A pneumatic gripper needs 3,000 of these sliding jaws a year. Each runs radially in an anodised aluminium T-slot, 7 mm wide between 2.1 and 5.7 mm below the gripper's face, with a 4.5 mm wide neck opening, and must stay within 10 mm of the axis. A steel rib 3 mm wide and 1.57 mm thick, on a 1.2 mm web towards the axis, drives it both ways; the rib slopes outward with depth at 40° to the axis, its mid-plane 1.1 mm outside a parallel line through the axis at the face. It moves the jaw 1.55 mm inward from open and loads it with up to 24 N axially. A finger fits a post 4 × 2.6 mm, 5 mm proud, with a radial 2 mm pin 2.2 mm above the face, and pushes back with up to 13 N, 10 mm above the face. A flag needs two M1.6 threads 3.5 mm apart. A fixed cover reaches 5 mm from the axis, 0.5 mm deep. The shop has no spark erosion.

Sliding under load on a hard coating calls for a hard, smooth jaw, so I mill it from 16MnCr5, case-harden it to 58 HRC, grind it and blacken it.

The T-head is 6.1 mm long and is ground to its own slot. Undercuts 0.3 mm deep beside the neck and behind the post give the wheel run-out. The inner end steps down to 0.9 mm, which clears the cover by 0.4 mm.

The slanted slot is 1.6 mm thick, leaving 0.03 mm of play across the rib's thickness, and its 1.6 mm neck clears the web by 0.2 mm a side. Its ends are round because it is milled. The lips cannot be eroded after hardening, so they stay as milled, and guides and post are ground true to them. A funnel leads the web in.

The undercut leaves the post 2.3 mm thick. That section reaches 0.9 mm below the face, so the finger bends it with 13 × 10.9/(4 × 2.3²/6) = 40 MPa. The head's outer corners are bevelled by 18° to stay inside the 10 mm radius.

The part in CadQuery (millimetres):

```python
"""Jaw, drawn in its open place: z = 0 is the gripper's face and +z runs down into the gripper, so the post points to -z; x is the distance from the gripper's axis."""

import math
import cadquery as cq

LEAD_IN, EDGE = 0.3, 0.2  # chamfers
GUIDE_PLAY = 0.045  # the anodising takes 0.025 of it; each head is ground to its coated slot, and runs with 0.02
CORE = {1.4: 1.1, 1.6: 1.25, 2: 1.6, 2.5: 2.05, 3: 2.5}  # tap drills
BODY_D = 20
SLOT_W, LIP, SLOT_FLOOR = 7, 2.1, 5.7
SMALL_THREAD = 2
SMALL_DRILLED = 2.6
JAW_OUT, POST_W, POST_T, POST_H, POST_CHAMFER = 9.7, 4, 2.6, 5, 0.3
FINGER_HOLE_D, FINGER_HOLE_Z = 2, -2.2
HEAD_W, HEAD_LOW, HEAD_HIGH = SLOT_W - GUIDE_PLAY, LIP + GUIDE_PLAY / 2, SLOT_FLOOR - GUIDE_PLAY / 2
HEAD_FLAT_W, HEAD_BEVEL = 4.4, 18
FLAG_M, FLAG_PITCH, FLAG_Z = 1.6, 3.5, (LIP + SLOT_FLOOR) / 2
UNDERCUT_W, UNDERCUT_DEPTH = 0.5, 0.3  # run-out for the grinding wheel
JAW_IN, JAW_STEP = 3.6, 0.9  # inner end, and the face that passes under the cover
HOOK_ANGLE = 40  # to the axis
HOOK_N = 1.1
HOOK_T = 1.6
HOOK_W = 4.9
HOOK_NECK = 1.6
PAD_RELIEF, LOBE_Y = 0.1, 1.15  # the middle of its floor is a pad, ground through the neck; a relief begins on each side
HOOK_CORNER = (HOOK_T + PAD_RELIEF) / 2  # round-ended; the lips are milled, not spark-eroded, and the jaw is ground true to them
NOSE_S, LIP_S, LIP_BACK = 4, 5.4, 0.5  # where the jaw's nose and its lips begin, and the cut that blunts the lips
FUNNEL_D, FUNNEL_DEPTH, FUNNEL_L = 3, 0.5, 2.4  # leads the wedge's web in between the lips
INNER = (False, True, False)


def hook_plane(s=0):
    """Square to the slope: its x is n, its z is s."""
    angle = math.radians(HOOK_ANGLE)
    slope = cq.Vector(math.sin(angle), 0, math.cos(angle))
    return cq.Plane(origin=slope * s, xDir=(math.cos(angle), 0, -math.sin(angle)), normal=slope)


def both_sides(half):
    """A half outline (x, y), closed by its mirror image in y."""
    return [*half, *((x, -y) for x, y in reversed(half))]


def head_outline():
    """The jaw's T-head, seen along the axis."""
    half = HEAD_W / 2
    corner = JAW_OUT - (half - EDGE - HEAD_FLAT_W / 2) * math.tan(math.radians(HEAD_BEVEL))
    return both_sides([(JAW_OUT, HEAD_FLAT_W / 2), (corner, half - EDGE), (corner - LEAD_IN, half), (JAW_IN + LEAD_IN, half), (JAW_IN, half - LEAD_IN)])


post_x = JAW_OUT - POST_T / 2
jaw = (
    cq.Workplane("XY", origin=(0, 0, HEAD_LOW))
    .polyline(head_outline())
    .close()
    .extrude(HEAD_HIGH - HEAD_LOW)
    .faces("|Z")
    .edges()
    .chamfer(EDGE)
)
jaw = jaw.union(cq.Workplane("XY", origin=(JAW_IN, 0, HEAD_LOW)).box(JAW_OUT - JAW_IN, HEAD_FLAT_W, EDGE, centered=INNER))

# neck and post; the neck is undercut where it meets the wings, and the post where it meets the neck
neck = cq.Workplane("XY", origin=(JAW_IN, 0, JAW_STEP))
post = (
    cq.Workplane("XY", origin=(post_x, 0, -POST_H))
    .rect(POST_T, POST_W)
    .extrude(POST_H + HEAD_LOW - UNDERCUT_W)
    .edges("|Z")
    .chamfer(POST_CHAMFER)
)
undercut = cq.Workplane("XY", origin=(JAW_OUT - POST_T - UNDERCUT_DEPTH, 0, JAW_STEP - UNDERCUT_W)).box(
    2 * UNDERCUT_DEPTH, POST_W, UNDERCUT_W, centered=INNER
)
post_edges = (
    cq.Workplane("YZ", origin=(post_x, 0, -POST_H))
    .pushPoints([(-POST_W / 2, 0), (POST_W / 2, 0)])
    .polygon(4, 2 * EDGE)
    .extrude(POST_T, both=True)
)
jaw = (
    jaw.union(neck.box(JAW_OUT - JAW_IN, POST_W - 2 * UNDERCUT_DEPTH, HEAD_LOW - JAW_STEP, centered=INNER))
    .union(neck.box(post_x - JAW_IN, POST_W, HEAD_LOW - UNDERCUT_W - JAW_STEP, centered=INNER))
    .union(post)
    .cut(undercut)
    .cut(post_edges)
)

# finger hole, and two threads for a switching flag
finger_hole = cq.Workplane("YZ", origin=(JAW_OUT, 0, FINGER_HOLE_Z)).circle(FINGER_HOLE_D / 2).extrude(-POST_T)
flag = cq.Workplane("YZ", origin=(JAW_OUT, 0, FLAG_Z)).pushPoints([(-FLAG_PITCH / 2, 0), (FLAG_PITCH / 2, 0)])
jaw = (
    jaw.cut(finger_hole)
    .cut(flag.circle(FLAG_M / 2).extrude(-SMALL_THREAD))
    .cut(flag.circle(CORE[FLAG_M] / 2).extrude(-SMALL_DRILLED))
)

# the hook: a nose square to the slope, a T-slot along it, and lips that start further in
nose = cq.Workplane(hook_plane(NOSE_S)).rect(2 * HOOK_W, 2 * HEAD_W).extrude(-HOOK_W / 2)
lobe_y = (LOBE_Y + HOOK_W / 2 - HOOK_CORNER) / 2
t_slot = (
    cq.Sketch()
    .push([(HOOK_N + PAD_RELIEF / 2, -lobe_y), (HOOK_N + PAD_RELIEF / 2, lobe_y)])
    .slot(HOOK_W / 2 - HOOK_CORNER - LOBE_Y, 2 * HOOK_CORNER, angle=90)
    .reset()
    .push([(HOOK_N, 0)])
    .rect(HOOK_T, 2 * LOBE_Y)
    .reset()
    .push([(HOOK_N - HOOK_W / 2, 0)])
    .rect(HOOK_W, HOOK_NECK)
    .reset()
    .clean()
)
lips = cq.Workplane(hook_plane()).center(HOOK_N - LIP_BACK, 0).slot2D(HOOK_W, HOOK_T, 90).extrude(LIP_S)
funnel = (
    cq.Workplane("XY", origin=(JAW_IN + FUNNEL_DEPTH - FUNNEL_D / 2, 0, HEAD_HIGH))
    .circle(FUNNEL_D / 2)
    .extrude(-FUNNEL_L)
)
jaw = (
    jaw.cut(nose)
    .cut(cq.Workplane(hook_plane()).placeSketch(t_slot).extrude(BODY_D))
    .cut(lips)
    .cut(funnel)
)

result = jaw
```
